When a hand pump reaches 104 MPa, this piece must lift off the edge of a 1.2 mm hole and let the oil escape, then shut tight again. Measured from that edge, it lies in a 5.2 mm bore for the first 2 mm and in a 9 mm bore after that. A coil spring, 8.4 outside and 5.6 inside, starts 6 mm from the edge, is 20 mm long when set and pushes with 118 N. An adjuster's tip reaches into the spring's far end, 24 mm from the edge. The piece lifts up to 1 mm, and the oil has to flow past it all the way. Yearly need: 3,000.

At 104 MPa the 1.2 mm hole pushes with 118 N, which balances the spring. A cone of 60 degrees finds the centre of the hole by itself and touches on a thin line, so it seals with little force. That line is heavily loaded, so I use bearing steel 100Cr6, turned, hardened to 60 HRC and ground.

The cone's tip is cut off at 0.6 mm. Behind it, the cone widens to a 4.5 mm neck, which starts beyond the 5.2 bore. An 8.6 mm collar, from 4 to 6 mm, carries the spring and keeps the needle in line when it lifts. It leaves a ring of 5.5 mm2 in the 9 mm bore, nearly five times the hole, so it does not throttle the oil. A 4.8 mm tail reaches 10 mm into the spring to centre it and ends 8 mm short of the adjuster.

The model, in OpenSCAD:

```openscad
// Relief needle. Its cone touches the seat in z = 0.

$fn = 96;

RELIEF_SEAT_D = 1.2;
NEEDLE_D = 8.6;
NEEDLE_ANGLE = 30;
NEEDLE_TIP_D = 0.6;
NEEDLE_CONE_D = 4.5;
NEEDLE_COLLAR = [4, 6];
NEEDLE_TAIL_D = 4.8;
NEEDLE_L = 16;
NEEDLE_TIP = (NEEDLE_TIP_D - RELIEF_SEAT_D) / 2 / tan(NEEDLE_ANGLE);
NEEDLE_CONE = (NEEDLE_CONE_D - RELIEF_SEAT_D) / 2 / tan(NEEDLE_ANGLE);

// A solid of revolution through the corners (diameter, place along the axis).
module turned(steps) {
    rotate_extrude()
        polygon([for (s = steps) [s[0] / 2, s[1]]]);
}

module needle() {
    low = NEEDLE_COLLAR[0];
    high = NEEDLE_COLLAR[1];
    turned([
        [0, NEEDLE_TIP],
        [NEEDLE_TIP_D, NEEDLE_TIP],
        [NEEDLE_CONE_D, NEEDLE_CONE],
        [NEEDLE_CONE_D, low],
        [NEEDLE_D, low],
        [NEEDLE_D, high],
        [NEEDLE_TAIL_D, high],
        [NEEDLE_TAIL_D, NEEDLE_L - 0.5],
        [NEEDLE_TAIL_D - 1, NEEDLE_L],
        [0, NEEDLE_L]
    ]);
}

needle();
```
